Houses and cools a servo motor's electronics. Datum: the motor's rear face and axis, depths rearward.

- Motor: 80 mm square, with corner recesses from 25 mm off the centre lines. M3 threads, 10.5 mm deep, at (36.5, 21.5), repeated every 90°. A rim 73.1 mm in diameter and 3 mm high centres the cover; its ears reach 37.6 mm off the centre lines. A 0.5 mm gasket, to be squeezed to 0.4 mm.
- Power board: rear face at 24.5 mm, fixed at (±20.5, ±23.5). Its outline runs through (36.5, 15.5), (30.5, 15.5), (30.5, 19.5), (21, 29) and (21, 36.5), repeated every 90°.
- On it: twelve transistors 0.7 mm high, within 36.3 x 15 mm round (0, -6.5), cooled through a pad 0.8 mm thick when squeezed. The worst loses about 6 W.
- Capacitors 12.5 mm high, within x ±21 and y 5.8 to 25.5.
- Terminals to be reached from behind: 15.4 x 25.8 mm at (28.3, -5.7), with a lug 3 mm wide that stands 1.2 mm out of its upper end at x = 33 and reaches 37.1 mm; 7.4 x 32.9 mm at (-31.5, 2). Switch at (0, 32.6), lamps at (±11, 32.8).
- Room: 65 mm behind the datum.
- 5,000 a year.

The cover is also the heat sink, so it is aluminium. With its ridge, posts and windows, 5,000 a year favours die casting in A380 over milling. Walls are 2 mm at the rim, the end wall 2.2 mm, with 0.7° of draft outside and 1.3° inside.

A ridge of 38 x 17 mm comes down to 26.0 mm, which is 24.5 + 0.7 + 0.8, and covers all the transistors. It is cored from outside to 3 mm thick, since a solid block would shrink and become porous.

The capacitors reach 37 mm. Under the shoulders, at 35.5 mm outside, there is only 33.3 mm, so just the middle rises, to 42 mm. Bays beside it leave the terminals open.

Four posts, tied to the wall, carry the board on M3 threads. Pads 0.4 mm high round the cover screws bear on the motor and set the gasket's squeeze. The screw seats are sunk to 26 mm, so M3 x 35 screws reach 9 mm into the motor.

The model, in build123d:

```python
"""Drive cover."""

import math
from build123d import *

FRAME = 80
HALF = FRAME / 2
BAND, EDGE_R, RECESS_R, RECESS_DRAFT = 25, 2, 7, 2
COVER_SCREW = (36.5, 21.5)
M3 = 3
M3_CLEAR = 3.4
M3_DRILL = 2.5
GASKET_GAP = 0.4
STOP_R = 2.5
SHOULDER, CROWN, SCREW_SEAT, COVER_EDGE_R = 35.5, 42, 26, 0.7
NOTCH_R, SEAT_EDGE_R, CROWN_X, CROWN_TOP = 3.2, 0.3, 32.3, 29
CROWN_FLAT, CROWN_FALL = (26, 31), 3.2  # its face falls away toward the sides and the bottom
BAY_X, BAY_Y, WING_TIP = 25.5, (-21, 18.6), (30.5, -23.7)
COVER_DRAFT, STEP_DRAFT, ROOT_R, CROWN_BLEND = 0.7, 3, 0.5, 1.5
WALL, END_WALL, ROOM_DRAFT, SCREW_BOSS_R = 2, 2.2, 1.3, 4.5
POWER_AT, POST_AT, POST_D, POST_TAP_DEPTH, POST_DRILL_DEPTH = 24.5, (20.5, 23.5), 6.4, 6, 8.5
POSTS = [(x * POST_AT[0], y * POST_AT[1]) for x, y in ((1, 1), (-1, 1), (-1, -1), (1, -1))]
RIDGE_L, RIDGE_W, FET_Y = 38, 17, -6.5
FET_H = 0.7
PAD_GAP = 0.8
RIDGE_AT = POWER_AT + FET_H + PAD_GAP
WINDOW_PLAY = 0.5
WINDOW_DRAFT = 3
SWITCH_AT, SWITCH_WINDOW, LAMPS_AT, PIPE_D = (0, 32.6), (8, 4.6), [(-11, 32.8), (11, 32.8)], 3
POWER_TERMINAL = dict(at=(28.3, -5.7), poles=3, pitch=7.62, length=25.8, width=15.4, high=16.2, gap=2.4, pin=1.2, rows=(0.7, 5.3))
TERMINAL_LUG = (3, 1.2)
SIGNAL_TERMINAL = dict(at=(-31.5, 2), poles=9, pitch=3.5, length=32.9, width=7.4, high=25.5, gap=0.6, pin=0.8, rows=(0,))
UP = (Align.CENTER, Align.CENTER, Align.MIN)


def tan(angle):
    return math.tan(math.radians(angle))


def turned(point, angle):
    c, s = math.cos(math.radians(angle)), math.sin(math.radians(angle))
    return (point[0] * c - point[1] * s, point[0] * s + point[1] * c, *point[2:])


def around(points, count=4):
    """The points, repeated evenly about the axis."""
    return [turned(p, 360 * k / count) for k in range(count) for p in points]


def rounded_path(corners, closed=True):
    """Lines and arcs through corners (x, y, z, radius)."""
    points, edges, spans = [Vector(c[:3]) for c in corners], [], []
    for k, here in enumerate(points):
        radius = corners[k][3]
        if not radius:
            spans.append((here, None, here))
            continue
        back, on = (points[k - 1] - here).normalized(), (points[(k + 1) % len(points)] - here).normalized()
        half = math.radians(back.get_angle(on)) / 2
        reach = radius / math.tan(half)
        spans.append((here + back * reach, here + (back + on).normalized() * (radius / math.sin(half) - radius), here + on * reach))
    for k, (start, middle, end) in enumerate(spans):
        if middle is not None:
            edges.append(Edge.make_three_point_arc(start, middle, end))
        if closed or k < len(spans) - 1:
            edges.append(Edge.make_line(end, spans[(k + 1) % len(spans)][0]))
    return Wire(edges)


def outline(corners, z=0):
    """A flat face at height z through corners (x, y, radius), counter-clockwise."""
    return Face(rounded_path([(x, y, z, r) for x, y, r in corners]))


def half_section(points):
    """A face through points (radius, z) or (radius, z, fillet), to be revolved about z."""
    return Face(rounded_path([(r, 0, z, sum(fillet_r)) for r, z, *fillet_r in points]))


def tapped_hole(major, drill, tap_depth, depth, sink):
    """Half section of a blind tapped hole that runs down from z = 0."""
    return half_section([(0, 0), (sink / 2, 0), (major / 2, (major - sink) / 2), (major / 2, -tap_depth), (drill / 2, -tap_depth),
                         (drill / 2, -depth), (0, -depth - drill / 2 / tan(70))])


def body_corners(grow=0, edge_r=EDGE_R, proud=0):
    """The body's cross-section, larger all round by grow; proud fills the recesses only."""
    half, band = HALF + grow, BAND + grow + proud
    root = band + (half - band) * tan(RECESS_DRAFT)
    return around([(half, band, edge_r + grow), (root, root, RECESS_R - grow - proud), (band, half, edge_r + grow)])


def crown(inset=0):
    """The raised middle of the cover, with a bay for a terminal on each side; inset gives the room under it."""
    x, bay, (low, high), top, bottom = CROWN_X, BAY_X - inset, BAY_Y, CROWN_TOP - inset, -HALF - 2
    if inset:
        corners = [(bay, bottom, 1), (bay, top, 5), (-bay, top, 5), (-bay, bottom, 1)]
    else:
        corners = [(WING_TIP[0], bottom, 1), (*WING_TIP, 1), (bay, low, 2), (bay, high, 1), (x, high, 1), (x, top, 1),
                   (-WING_TIP[0], top, 1), (-WING_TIP[0], -WING_TIP[1], 1), (-bay, -low, 2), (-bay, -high, 1), (-x, -high, 1), (-x, bottom, 1)]
    with BuildPart() as block:
        extrude(outline(corners, SHOULDER - inset - 1), amount=CROWN - SHOULDER + 1, taper=STEP_DRAFT)
        if not inset:
            fillet(block.edges().group_by(Axis.Z)[-1], ROOT_R)
        levels = [(*[flat + k * (HALF - flat) for flat in CROWN_FLAT], CROWN - k * CROWN_FALL) for k in (-1, 4)]
        loft([outline([(w, -h, 0), (w, h, 0), (-w, h, 0), (-w, -h, 0)], z - inset) for w, h, z in levels], ruled=True, mode=Mode.INTERSECT)
        if inset:
            fillet(block.edges().filter_by(lambda edge: edge.bounding_box().min.Z > SHOULDER - inset), ROOT_R)
    return block.part


def screw_corner(radius):
    """The corner round one cover screw, running out past the body."""
    x, y = COVER_SCREW[0] - radius, COVER_SCREW[1] - radius
    return [(x, y, radius), (HALF + 5, y, 0), (HALF + 5, HALF - 8, 0), (x, HALF - 8, 0)]


def mouth_corners():
    """The inside of the cover's rim, with a boss at each screw."""
    half, band, x, y = HALF - WALL, BAND - WALL, COVER_SCREW[0] - SCREW_BOSS_R, COVER_SCREW[1] - SCREW_BOSS_R
    return around([(half, y, 1.2), (x, y, SCREW_BOSS_R), (x, band - 0.2, 1.5), (band + 0.5, band + 3, RECESS_R + WALL), (band, half, 1.8)])


def cover_outside(rim=GASKET_GAP):
    with BuildPart() as outside:
        whole = extrude(outline(body_corners(), GASKET_GAP), amount=CROWN - GASKET_GAP, taper=COVER_DRAFT, mode=Mode.PRIVATE)
        add(whole)
        split(bisect_by=Plane.XY.offset(SHOULDER), keep=Keep.BOTTOM)
        fillet(outside.edges().group_by(Axis.Z)[-1], COVER_EDGE_R)
        add(crown() & whole)
        for y, z in ((CROWN_TOP, SHOULDER), (-HALF, CROWN - CROWN_FALL)):  # the crown's root and its foot
            fillet(outside.edges().sort_by_distance((0, y, z))[0], CROWN_BLEND)
        notch = extrude(outline(screw_corner(NOTCH_R), SCREW_SEAT), amount=CROWN - SCREW_SEAT + 1, taper=-1.5, mode=Mode.PRIVATE)
        with PolarLocations(0, 4):
            add(notch, mode=Mode.SUBTRACT)
        with BuildSketch(Plane.XY.offset(CROWN)):  # cores out the heat ridge
            with Locations((0, FET_Y)):
                RectangleRounded(RIDGE_L - 2 * END_WALL + 1, RIDGE_W - 2 * END_WALL + 1, 2)
        extrude(amount=RIDGE_AT + 3 - CROWN, taper=STEP_DRAFT, mode=Mode.SUBTRACT)
        fillet(outside.edges(Select.LAST).group_by(Axis.Z)[0], ROOT_R)
        fillet(outside.edges().filter_by(Plane.XY).filter_by_position(Axis.Z, SCREW_SEAT - 0.01, SCREW_SEAT + 0.01), SEAT_EDGE_R)
        if rim < GASKET_GAP:  # stock on the rim
            extrude(outline(body_corners(), GASKET_GAP), amount=rim - GASKET_GAP, taper=-STEP_DRAFT)
    return outside.part


def cover_room(rim=GASKET_GAP, stock=0):
    """The room for the boards; stock stands on the heat ridge."""
    with BuildPart() as room:
        whole = extrude(outline(mouth_corners(), GASKET_GAP), amount=CROWN - END_WALL - GASKET_GAP, taper=ROOM_DRAFT, mode=Mode.PRIVATE)
        add(whole)
        split(bisect_by=Plane.XY.offset(SHOULDER - END_WALL), keep=Keep.BOTTOM)
        fillet(room.edges().group_by(Axis.Z)[-1], ROOT_R)
        add(crown(END_WALL) & whole)
        if rim < GASKET_GAP:
            extrude(outline(mouth_corners(), GASKET_GAP), amount=rim - GASKET_GAP)
        with BuildSketch(Plane.XY.offset(POWER_AT)):  # posts for the power board, tied to the wall
            with Locations(*[Location(at, 45 + 90 * k) * Pos(POST_D / 2, 0) for k, at in enumerate(POSTS)]):
                SlotCenterToCenter(POST_D, POST_D)
        extrude(amount=CROWN - POWER_AT, taper=-2.5, mode=Mode.SUBTRACT)
        with BuildSketch(Plane.XY.offset(RIDGE_AT - stock)):  # heat ridge over the transistors
            with Locations((0, FET_Y)):
                RectangleRounded(RIDGE_L, RIDGE_W, 2)
        extrude(amount=CROWN - RIDGE_AT, taper=-STEP_DRAFT, mode=Mode.SUBTRACT)
        fillet(room.edges(Select.LAST).group_by(Axis.Z)[-1], ROOT_R)
    return room.part


def lug_place():
    """The lug on the power terminal's upper end, from the terminal's middle."""
    return (POWER_TERMINAL["width"] / 2 - TERMINAL_LUG[0], POWER_TERMINAL["length"] / 2)


def cover_windows():
    """The power terminal's window also takes the side of the crown."""
    with BuildPart() as windows:
        with BuildSketch(Plane.XY.offset(SHOULDER)):
            with Locations(SIGNAL_TERMINAL["at"]):
                RectangleRounded(SIGNAL_TERMINAL["width"] + 2 * WINDOW_PLAY, SIGNAL_TERMINAL["length"] + 2 * WINDOW_PLAY, 0.8)
            with Locations(SWITCH_AT):
                RectangleRounded(*SWITCH_WINDOW, 0.8)
            with Locations(Pos(POWER_TERMINAL["at"]) * Pos(lug_place())):
                RectangleRounded(TERMINAL_LUG[0] + 2 * WINDOW_PLAY, 2 * TERMINAL_LUG[1] + 2 * WINDOW_PLAY, 0.8)
        extrude(amount=-END_WALL, taper=-WINDOW_DRAFT)
        with BuildSketch(Plane.XY.offset(CROWN)):
            with Locations(POWER_TERMINAL["at"]):
                RectangleRounded(POWER_TERMINAL["width"] + WINDOW_PLAY, POWER_TERMINAL["length"] + WINDOW_PLAY, 0.5)
        extrude(amount=SHOULDER - END_WALL - CROWN, taper=-WINDOW_DRAFT)
    return windows.part


with BuildPart() as cover:
    add(cover_outside())
    add(cover_room(), mode=Mode.SUBTRACT)
    add(cover_windows(), mode=Mode.SUBTRACT)
    with BuildSketch():
        with PolarLocations(0, 4):
            add(outline(screw_corner(STOP_R)))
        add(outline(body_corners()), mode=Mode.INTERSECT)
    extrude(amount=GASKET_GAP)
    with Locations(*around([COVER_SCREW])):
        Cylinder(M3_CLEAR / 2, SCREW_SEAT, align=UP, mode=Mode.SUBTRACT)
    with Locations(*[(x, y, SHOULDER) for x, y in LAMPS_AT]):
        Hole(PIPE_D / 2, END_WALL + 0.1)
    hole = revolve(tapped_hole(M3, M3_DRILL, POST_TAP_DEPTH, POST_DRILL_DEPTH, M3_CLEAR), Axis.Z, mode=Mode.PRIVATE)
    with Locations(*[Location((x, y, POWER_AT), (180, 0, 0)) for x, y in POSTS]):
        add(hole, mode=Mode.SUBTRACT)

result = cover.part
```
